- Holds a magnetic tape sensor at one end of a swivelling drive unit.
- Datum: the floor and the unit's swivel axis.
- The unit's steel top plate ends 134 mm from the axis, and its top face is 128.4 mm above the floor. It has two M4 threads 116 mm from the axis, 24 mm to each side of the middle.
- Sensor: 160 mm wide, 28 mm high, 20 mm deep, 160 g. Its underside must be 25 mm above the floor. Two M4 threads in its back lie 40 mm to each side, at mid-height.
- The sensor's corners must stay within 195 mm of the axis as the unit turns.
- This part must not disturb the tape's field.
- Knocks from litter: 50 N at the sensor.
- 240 a year, indoors.

Steel beside the sensor would draw the tape's field, so the bracket is aluminium, 5052, which also folds without cracking. One laser-cut blank with one bend makes an angle. It lies on the top plate and hangs down in front of the unit.

The upright's front face is 140 mm from the axis, so the sensor's corners sweep 179 mm. Its back face is 3 mm clear of the plate's end, which leaves room for the bend's inside radius.

The upright ends 27 mm above the floor, 2 mm higher than the sensor's underside, so it never touches first. At 100 mm wide and 3.04 mm thick, a 50 N knock at the sensor's lower edge gives 50 x 103 = 5.2 N m on 154 mm³, or 33 MPa. All four holes are 4.5 mm for M4. The metal stays bare, deburred.

The model, in FreeCAD:

```python
"""Sensor bracket."""

import math

import FreeCAD as App
import Part
from FreeCAD import Vector

BODY_T = 3.04
HEAVY_T = 6.35
CLEAR = {3: 3.4, 4: 4.5, 5: 5.5, 6: 6.6, 8: 9, 10: 11}  # clearance holes by thread
FRAME_X = 132
FRAME_TOP = 122
TAPE_SENSOR, TAPE_Z, TAPE_SCREW, BRACKET_SCREW = (20, 160, 28), 25, 40, (116, 24)
BOTH = (-1, 1)

BRACKET_X, UNIT_TOP = FRAME_X + 5, FRAME_TOP + HEAVY_T

# Section of folded sheet; the bend has an inside radius of BODY_T
half_width = TAPE_SCREW + 10
x_end, z_end = BRACKET_SCREW[0] - 9, TAPE_Z + 2
bend_x, bend_z = BRACKET_X - BODY_T, UNIT_TOP - BODY_T


def point(x, z):
    return Vector(x, -half_width, z)


def bend(r):
    """Quarter arc of the bend, from the top flange to the upright one."""
    k = r * math.sqrt(0.5)
    return Part.Arc(point(bend_x, bend_z + r), point(bend_x + k, bend_z + k), point(bend_x + r, bend_z)).toShape()


inside, outside = BODY_T, 2 * BODY_T
section = Part.Wire([
    Part.makeLine(point(x_end, bend_z + outside), point(bend_x, bend_z + outside)),
    bend(outside),
    Part.makeLine(point(bend_x + outside, bend_z), point(bend_x + outside, z_end)),
    Part.makeLine(point(bend_x + outside, z_end), point(bend_x + inside, z_end)),
    Part.makeLine(point(bend_x + inside, z_end), point(bend_x + inside, bend_z)),
    bend(inside),
    Part.makeLine(point(bend_x, bend_z + inside), point(x_end, bend_z + inside)),
    Part.makeLine(point(x_end, bend_z + inside), point(x_end, bend_z + outside)),
])
bracket = Part.Face(section).extrude(Vector(0, 2 * half_width, 0))

# Screw holes, drilled 1 mm past both faces of the sheet
for s in BOTH:
    bracket = bracket.cut(Part.makeCylinder(
        CLEAR[4] / 2, BODY_T + 2, Vector(BRACKET_SCREW[0], s * BRACKET_SCREW[1], UNIT_TOP - 1)))
    bracket = bracket.cut(Part.makeCylinder(
        CLEAR[4] / 2, BODY_T + 2, Vector(BRACKET_X - 1, s * TAPE_SCREW, TAPE_Z + TAPE_SENSOR[2] / 2), Vector(1, 0, 0)))

result = bracket
Part.show(result)
```
